Takeaway drinks leak. In each of a robot's two bays, a loose part on the floor must catch half a litre and come out for washing.

- Bay floor: 279 mm wide at the mouth, 335 mm deep. Each side wall closes in by 1° toward the back, and the floor rises by 1°.
- Floor and side walls meet in a radius of 17.5 mm at the mouth, falling to about 12 mm at the back; floor and back wall meet in a radius of 5.5 mm.
- A fixed lip 6 mm high stands across the mouth; the upper bay has a second lip 12 mm higher. The part is lifted over both.
- Goods: up to 50 N, in a box 210 wide and 280 mm deep that should stand flat.
- The robot drives with the mouth ahead, and brakes at up to 0.5 m/s².
- Hot soup, juice, alcohol and kitchen cleaner.
- 4,000 a year, the same for both bays.

Half a litre sets the depth and the box sets the flat floor. Polypropylene stands food and cleaner and bends without cracking when the tray is pulled over the lips. It is injection moulded with 1.5 mm walls, and the gate mark is hidden underneath.

The tray is 274 mm wide in front and 328 mm long. Its sides follow the bay's 1° taper, so 2.5 mm stay free on each side all the way back, and little can run past.

The bay's lower corners are round. The tray's edge is coved to match, 13 mm in and 9 mm up, so it lies on the floor and doesn't perch in the corners. About 230 × 295 mm stays flat for the box.

The rim is 45 mm high. The floor climbs 5.7 mm over the length, so a full tray is 43.5 mm deep in front and about 38 mm at the back. Empty and at rest, that holds about 3.4 litres. A watertight box of full size leaves room for about 1 litre; soaked or raised packaging leaves more.

Braking sets this height. The liquid then tilts 2.9° toward the mouth, and up to about twice that in the first surge. In the surge, the tray holds about 2.0 litres up to its front rim, and the liquid is 24 mm deep at the middle of the box. The box takes 210 × 280 × 24 mm = 1.4 litres of that, which leaves 0.6 litre round it. Under steady braking about 0.8 litre stays.

A 14 mm rim would keep only about 0.2 litre round such a box at rest, 0.3 litre too little. Under steady braking, even an empty tray would keep only about 0.28 litre.

CAD program (CadQuery, mm):

```python
"""Drip tray."""

import math
import cadquery as cq

LINER_DRAFT = 1
DRIP_W = 274
DRIP_L = 328
DRIP_H = 45  # keeps half a litre round a box while the robot brakes
DRIP_T = 1.5
DRIP_R = 22
DRIP_COVE = (13, 9)


def tan(degrees):
    return math.tan(math.radians(degrees))


def outline(points, radius):
    """A polygon, with all its corners rounded."""
    return cq.Sketch().polygon([*points, points[0]]).vertices().fillet(radius).reset()


def mirrored(points):
    """The right half of an outline, and its left half."""
    return [*points, *[(-x, y) for x, y in reversed(points)]]


def drip_body(wall):
    """The tray as a solid, or its hollow if a wall is given. Its front is toward -y and its underside is z = 0. Its sides follow the bay's taper, and are coved to lie in the bay's corners."""
    def rim(z, inset):
        x, y = DRIP_W / 2 - inset, DRIP_L / 2 - inset
        points = mirrored([(x - inset * tan(LINER_DRAFT), -y), (x - (DRIP_L - inset) * tan(LINER_DRAFT), y)])
        return outline(points, DRIP_R - inset).moved(cq.Location((0, 0, z)))

    run, rise = DRIP_COVE
    return (
        cq.Workplane("XY")
        .placeSketch(rim(wall, run + wall / 3), rim(rise + wall / 2, 1 + wall), rim(DRIP_H + wall, wall))
        .loft(ruled=True)
        .edges("<Z")
        .fillet(5 - wall)
    )


result = drip_body(0).cut(drip_body(DRIP_T))
```
